Each pole of our circuit breaker has a plastic rocker that carries two swinging pieces, a copper contact arm and a pawl. I want one pin that holds either of them and stays fast in the rocker.

Measure from the rocker's hub face.
- Contact arm: occupies 0.15 to 1.65 mm; the rocker's bore behind the face is 4.95 deep. A torsion spring, 3.6 inside, sits beyond the arm from 1.9 to 5.3 and needs an arbor.
- Pawl: occupies 0.15 to 1.95; bore 3.95 deep. A 1.4 mm wire runs parallel to the pin, 3.2 from its axis. It then bends over and crosses at 4.45 to 5.85 from the face; as the breaker trips, the middle of this crossing run comes within 2.7 of the pin's axis.

Rocker bores are 1.98 mm, those of the swinging pieces 2.15. The case wall is 6.4 from the face at the pawl. The pawl puts up to 27 N across the pin. Both pieces need a little end play. We use 3,000,000 a year.

Two different pins would invite mix-ups, so one length has to suit both places. A 6 mm shank does: it enters the contact's bore by 4.2 mm and the pawl's by 3.9, and leaves each piece 0.15 mm of play under the head.

The shank is 2.0 mm, a press fit in the 1.98 bore and free in 2.15. With 27 N at the pawl's middle, 1.05 mm from the face, bending is 28 Nmm over 0.785 mm³, or 36 MPa, which soft steel carries easily.

The head is 3.2 mm across and 3.4 long. That retains the piece and fills the spring as its arbor, with 0.2 mm of room all round. At the pawl it ends 5.5 mm from the face, short of the wall, and clears the wire's parallel leg by 0.9 and its crossing run by 0.4 at the closest.

At three million a year this is a cold-heading job in C10C: two diameters, no undercut. A 0.2 x 0.3 mm lead helps the tip find its bore.

CAD program (CadQuery, mm):

```python
"""Pivot pin, with its tip at the origin and its head up, toward +Z.

The rocker's hub face lies at Z = 4.2 with the contact arm and at Z = 3.9 with the pawl.
"""

import cadquery as cq

PIN_D = 2
PIN_SHANK = 6
PIN_HEAD_D = 3.2
PIN_HEAD_H = 3.4
PIN_L = PIN_SHANK + PIN_HEAD_H
PIN_PROFILE = [(0, 0), (PIN_D / 2 - 0.2, 0), (PIN_D / 2, 0.3), (PIN_D / 2, PIN_SHANK), (PIN_HEAD_D / 2, PIN_SHANK),
               (PIN_HEAD_D / 2, PIN_L - 0.3), (PIN_HEAD_D / 2 - 0.3, PIN_L), (0, PIN_L)]

pin = cq.Workplane("XZ").polyline(PIN_PROFILE).close().revolve(360, (0, 0, 0), (0, 1, 0))

result = pin
```
